- Tray at the top of a fast, light robot. A paper cup stands on it upside down, is shot off, and is caught again.
- Cup: rim 73 mm outside, rolled edge 2.6 mm thick, 5 g. It may land off centre.
- Datum: the tray's middle; X right, Y back.
- Bracket below: M3 screws at x = ±14, y = 7.
- Sensor below: M3 screws at (−18, −10) and (12, −10). Its body, 13.6 × 7 mm, is centred on (−3, −11), looks up at the cup, and reaches 2.1 mm above the tray's underside.
- Sideways acceleration: a sixth of g, with the cup held by friction alone.
- Each gram is lifted by both servos.
- Quantity: one.

A disc of 120 mm keeps the whole rim on the tray when the cup lands up to 23 mm off centre. The screw heads are the tighter limit: beyond about 10 mm the rim can ride on one, so the catch has to be tried.

3 mm MDF is stiff enough for a cup. Its matt face should easily give the friction of 0.17 that the dodge needs. The sensor's body ends 0.9 mm below the top, out of the cup's way, in a window of 16 × 9 mm that leaves about 1 mm all round.

A solid disc would weigh about 25 g. I keep a 54 mm hub for the screws and the window, a 7 mm rim, and twelve spokes 5 mm wide between them, which makes 14 g. The laser cuts all of it in one pass, and the inner corners are rounded to 1.5 mm.

CAD program (CadQuery, mm):

```python
"""Platform. A spoked wheel; the cup's rim lies on the spokes and the sensor looks up through the hub."""

import cadquery as cq

M3_CLEAR = 3.2
PLATFORM_D, PLATFORM_THICK, PLATFORM_RIM, PLATFORM_HUB_D = 120, 3, 7, 54
SPOKES, SPOKE_WIDTH, CUTOUT_CORNER = 12, 5, 1.5
PLATFORM_Y = -10
BRACKET_STRIP_Y, BRACKET_SCREW_PITCH = -3, 28
COVER_X = -3
COVER_Y = -27
SENSOR_SCREWS = [(-15, 7), (15, 7)]
SENSOR_EYE = (0, 6)
SENSOR_WINDOW = (16, 9)
BRACKET_SCREWS = [(side * BRACKET_SCREW_PITCH / 2, BRACKET_STRIP_Y) for side in (-1, 1)]

spokes = (
    cq.Workplane("XY")
    .polarArray(PLATFORM_D / 4, 0, 360, SPOKES)
    .box(PLATFORM_D / 2, SPOKE_WIDTH, PLATFORM_THICK, centered=(True, True, False))
)
cutouts = (
    cq.Workplane("XY")
    .circle(PLATFORM_D / 2 - PLATFORM_RIM)
    .circle(PLATFORM_HUB_D / 2)
    .extrude(PLATFORM_THICK)
    .cut(spokes)
    .edges("|Z")
    .fillet(CUTOUT_CORNER)
)
window = (
    cq.Workplane("XY", origin=(COVER_X, COVER_Y - PLATFORM_Y, 0))
    .center(*SENSOR_EYE)
    .rect(*SENSOR_WINDOW)
    .extrude(PLATFORM_THICK)
    .edges("|Z")
    .fillet(CUTOUT_CORNER)
)
screws = [(x, y - PLATFORM_Y) for x, y in BRACKET_SCREWS]
screws += [(COVER_X + x, COVER_Y + y - PLATFORM_Y) for x, y in SENSOR_SCREWS]
screw_holes = (
    cq.Workplane("XY")
    .pushPoints(screws)
    .circle(M3_CLEAR / 2)
    .extrude(PLATFORM_THICK)
)

platform = (
    cq.Workplane("XY")
    .circle(PLATFORM_D / 2)
    .extrude(PLATFORM_THICK)
    .cut(cutouts)
    .cut(screw_holes)
    .cut(window)
)

result = platform
```
